Design the front cover of a plasma source's case: floor, front and top in one. Positions are y/z in mm, forward from midway between the two gas ports and up from the lower gas port's face; x is from the middle.

- Side plates stand 169 mm apart, with countersunk M4 holes at 57.9/42, 141.5/101 and 3/214. They are earthed and powder coated; a toothed washer in each countersink bites through the powder.
- Neighbouring covers end at 27.1/31 below and -27.9/225 above, outer faces flush.
- Port plates 101.6 mm wide pass through the case, the lower one up to y = 76.5, the upper one up to y = 21.5. Brackets on their ends reach z = 30.3 and 225.7.
- A 9.5 mm water pipe runs outside. Its axis falls at 45 degrees from 97/244 to 163/178, then drops straight.
- Wiring inside reaches y = 130.
- When shut, the cover holds a 4 mm switch plunger at x = 79, z = 75 pressed in to y = 151. Opening it must release the plunger.
- The cover must be earthed. It bears only handling, and 400 are made a year.

A box with a square upper corner would run into the water pipe, so the front leans back from 152.5/171 to 75/225. The upright front leaves 5.7 mm to the pipe.

It is one piece of 1.52 mm 5052-H32, laser cut, folded and powder coated black. This alloy bends without cracking at an inside radius of one thickness, and all bends share that radius.

The cover is 168.2 mm wide. The 0.4 mm left on each side takes up the scatter of the bends and two coats of powder. Flanges 18 mm deep stiffen the edges, and three M4 clinch nuts on each side meet the side plates' holes. Pressed into the metal, they also carry the earth, which reaches them from the side plates through the toothed washers and the screws.

A notch 102.6 mm wide at each end lets a port plate through, with 0.5 mm at its sides and 0.65 mm at its end. The floor at z = 31 and the top at z = 225 clear the brackets by 0.7 mm. The front's inner face lies at y = 151 and presses the switch.

CAD program (FreeCAD, mm):

```python
"""Front cover."""

import math
import FreeCAD as App
import Part
from FreeCAD import Vector

HEIGHT = 256
PLATE_W = 101.6
PLATE_L = 98
PORT_Y, PLATE_OFF = 37.5, 10
SIDE_X = 84.5
SHEET, SHEET_R, FLANGE, NUT_DEPTH, CLINCH_D = 1.52, 1.52, 18, 11, 5.4
BEND, RELIEF = SHEET_R + SHEET, 0.5  # the flanges stop short of each crease
COVER_X = SIDE_X - 0.4  # leaves room for the bends' scatter and two coats of powder
FRONT_Y = 152.5
FLOOR_Z = 31
CREASE_Y = 75
CREASE_Z = 171
DECK_Z = HEIGHT - FLOOR_Z
SEAM_Y = PORT_Y - PLATE_OFF
SEAM = 0.4
NOTCH_W, NOTCH_L = PLATE_W + 1, PLATE_L / 2 + 0.25
FRONT_COVER = [(SEAM_Y + SEAM, FLOOR_Z), (FRONT_Y, FLOOR_Z), (FRONT_Y, CREASE_Z), (CREASE_Y, DECK_Z), (SEAM - SEAM_Y, DECK_Z)]
FRONT_FLANGES = {0: [30], 1: [70], 2: [], 3: [72]}


def faces_of(outline):
    """A placement on each face of a cover: y along it, z into the case."""
    return [
        App.Placement(Vector(0, *a), App.Rotation(Vector(1, 0, 0), math.degrees(math.atan2(b[1] - a[1], b[0] - a[0]))))
        for a, b in zip(outline, outline[1:])
    ]


def creases_of(outline):
    """The angle at each point of a cover, and how far its radius runs along the faces."""
    normals = [face.Rotation.multVec(Vector(0, 0, 1)) for face in faces_of(outline)]
    angles = [a.getAngle(b) for a, b in zip(normals, normals[1:])]
    return [(angle, BEND * math.tan(angle / 2)) for angle in (0, *angles, 0)]


def flanges_of(outline):
    """Along each face: where its flange starts, where its tip starts and ends between the mitres, and where it ends."""
    cuts = [(run + RELIEF * bool(angle), (FLANGE - BEND) * math.tan(angle / 2)) for angle, run in creases_of(outline)]
    spans = []
    for k, ends in enumerate(zip(outline, outline[1:])):
        (a, mitre_a), (b, mitre_b) = cuts[k:k + 2]
        length = math.dist(*ends)
        spans.append((a, a + mitre_a, length - b - mitre_b, length - b))
    return spans


outline = FRONT_COVER
flanges = FRONT_FLANGES
notches = (0, -1)

creases = creases_of(outline)
flat_x = COVER_X - BEND
parts = []
for k, (face, (start, tip_start, tip_end, end)) in enumerate(zip(faces_of(outline), flanges_of(outline))):
    # the flat of the face, between its creases
    (_, run_a), (angle, run_b) = creases[k:k + 2]
    crease_y = math.dist(outline[k], outline[k + 1]) - run_b
    flat = Part.makeBox(2 * flat_x, crease_y - run_a, SHEET, Vector(-flat_x, run_a, 0))
    parts.append(flat.transformed(face.toMatrix()))

    # the crease to the next face
    if angle:
        section = Part.Face(Part.makePolygon([
            Vector(-flat_x, crease_y, 0),
            Vector(flat_x, crease_y, 0),
            Vector(flat_x, crease_y, SHEET),
            Vector(-flat_x, crease_y, SHEET),
            Vector(-flat_x, crease_y, 0),
        ]))
        crease = section.revolve(Vector(0, crease_y, BEND), Vector(1, 0, 0), math.degrees(angle))
        parts.append(crease.transformed(face.toMatrix()))

    # the flange and its bend, on both sides
    section = Part.Face(Part.makePolygon([
        Vector(flat_x, start, 0),
        Vector(flat_x, end, 0),
        Vector(flat_x, end, SHEET),
        Vector(flat_x, start, SHEET),
        Vector(flat_x, start, 0),
    ]))
    bend = section.revolve(Vector(flat_x, 0, BEND), Vector(0, -1, 0), 90)
    flange = Part.Face(Part.makePolygon([
        Vector(COVER_X, start, BEND),
        Vector(COVER_X, end, BEND),
        Vector(COVER_X, tip_end, FLANGE),
        Vector(COVER_X, tip_start, FLANGE),
        Vector(COVER_X, start, BEND),
    ])).extrude(Vector(-SHEET, 0, 0))
    for screw in flanges[k]:
        flange = flange.cut(Part.makeCylinder(CLINCH_D / 2, 3 * SHEET, Vector(COVER_X - 2 * SHEET, screw, NUT_DEPTH), Vector(1, 0, 0)))
    for shape in (bend, flange):
        other = shape.mirror(Vector(0, 0, 0), Vector(1, 0, 0))
        parts += [shape.transformed(face.toMatrix()), other.transformed(face.toMatrix())]

part = parts[0].multiFuse(parts[1:]).removeSplitter()
for k in notches:
    y, z = outline[k]
    part = part.cut(Part.makeBox(NOTCH_W, 2 * NOTCH_L, 4 * SHEET, Vector(-NOTCH_W / 2, y - NOTCH_L, z - 2 * SHEET)))

result = part.removeSplitter()
Part.show(result)
```
